- Cushions the rod of an electric cylinder when it is run fully in, for setting up or greasing. This happens at creep speed with about 5 kN at most; it is no crash stop.
- Sits between two steel plates, 37 mm across with 10.3 mm holes, on a 10 mm shoulder screw. The plates stand 8 mm apart.
- Surrounded by the rod's 45 mm bore, which slides past it in normal work and must not rub.
- The rod may go 4 mm past first contact before other parts touch.
- Lives in grease, at up to about 80 °C.
- 250 a year.

Creep speed means little energy, so a plain elastic disc is enough. It is turned from polyurethane (TPU) rod, which stands up to grease; 250 a year wouldn't repay a mould.

The disc is 36 mm across and 8 mm thick, to fill the gap between the plates, with a 10.3 mm hole for the shoulder screw. Its area is 935 mm², so 5 kN presses it with about 5 MPa.

The diameter leaves 4.5 mm of air all round in the rod's bore. With the rod in, most of the disc lies in the tube's wider threaded socket, 48 mm across. Squeezed by 3 mm, the same volume spreads to about 45 mm and doesn't fill it yet. Whether the disc stops the rod within the 4 mm is to be tested.

Half-millimetre chamfers keep the outer edges from being pinched by the plates.

CAD program (OpenSCAD, mm):

```openscad
// Tip bumper.

$fn = 96;

STRIKE_D = 37;
STRIKE_HOLE = 10.3;
PAD_T = 8;
PAD_D = STRIKE_D - 1;
PAD_CHAMFER = 0.5;

// A ring from z = 0 up, with both outer edges chamfered.
module pad(d, hole, t, chamfer) {
    rotate_extrude()
        polygon([
            [hole / 2, 0],
            [d / 2 - chamfer, 0],
            [d / 2, chamfer],
            [d / 2, t - chamfer],
            [d / 2 - chamfer, t],
            [hole / 2, t]
        ]);
}

pad(PAD_D, STRIKE_HOLE, PAD_T, PAD_CHAMFER);
```
